A track's tensioning spring needs something solid to push against. Design the cross piece that carries it, inside the track of a 1.1 t crawler.

- It spans the 208 mm between two upright steel plates, 12 mm thick inboard and 8 mm outboard.
- The spring's axis is horizontal, along the track, 222 mm above the floor, 123 mm from the inboard plate and 85 from the outboard one.
- The spring, 63 mm outside, stands on the front face, 206 mm ahead of mid-hull. A guide tube with a 28 mm spigot sits on the same axis.
- Two M12 tie bolts hold the spring's preload, 46 mm above and below the axis.
- A track roller of 130 mm diameter turns below, its centre 97 mm above the floor and 235 ahead of mid-hull.
- Behind the piece a box tube, 100 mm high, crosses from plate to plate, its middle 240 mm above the floor and its front face 150 ahead of mid-hull.

The spring pushes with 7.8 kN at rest and 17 kN when a stone jams the belt. Mud and water. 80 a year.

Bending between the two plates decides this piece. At 17 kN, taken as a beam on simple supports, the moment is 17,000 × 123 × 85 / 208 = 855 N m.

I make it a flat S355 block, 208 wide, 120 high and 20 thick, plasma-cut and welded to both plates. The weakest section runs through the three holes and keeps 120 − 29 − 2 × 12 = 67 mm. That gives 855,000 / (67 × 20² / 6) = 191 MPa, and the welded ends lower it. With 16 mm it would be about 300, too near yield for a shock load.

The 29 mm hole lets the guide's spigot drop in with play before it is welded from behind. That weld is made on the bench, before the block goes into the hull, where the box tube leaves only 36 mm behind it. The M12 threads are cut directly in the plate, with 20 mm of engagement and no nuts to hold in the mud. The lower edge clears the roller by about 6 mm.

The part in build123d (millimetres):

```python
"""Bulkhead, drawn lying on its rear face: x is upright in the track, y points outboard and z forward.
The origin is the middle of the rear face, 222 above the floor and 186 ahead of mid-hull."""

from build123d import *

TRACK_Y = 505
HULL_Y = 370
HULL_T = 12
GUARD_Y = 590
SPAN = GUARD_Y - HULL_Y - HULL_T
BULKHEAD_T = 20
BULKHEAD_H = 120
TIE_X = 46
GUIDE_PILOT = 28
UP, DOWN = (Align.CENTER, Align.CENTER, Align.MIN), (Align.CENTER, Align.CENTER, Align.MAX)


def within(frames, places):
    return [frame * at for frame in frames for at in places]


def drill(places, d, depth):
    """Holes that go in against each place's z."""
    with Locations(*places):
        Cylinder(d / 2, depth, align=DOWN, mode=Mode.SUBTRACT)


AXLE_ENDS = HULL_Y + HULL_T - TRACK_Y, GUARD_Y - TRACK_Y  # from the belt's middle
SPRING_SEAT = Pos(0, -sum(AXLE_ENDS) / 2, BULKHEAD_T)
TIES = [Pos(x, 0) for x in (-TIE_X, TIE_X)]

with BuildPart() as bulkhead:
    Box(BULKHEAD_H, SPAN, BULKHEAD_T, align=UP)
    drill([SPRING_SEAT], GUIDE_PILOT + 1, BULKHEAD_T)
    drill(within([SPRING_SEAT], TIES), 12, BULKHEAD_T)

result = bulkhead.part
```
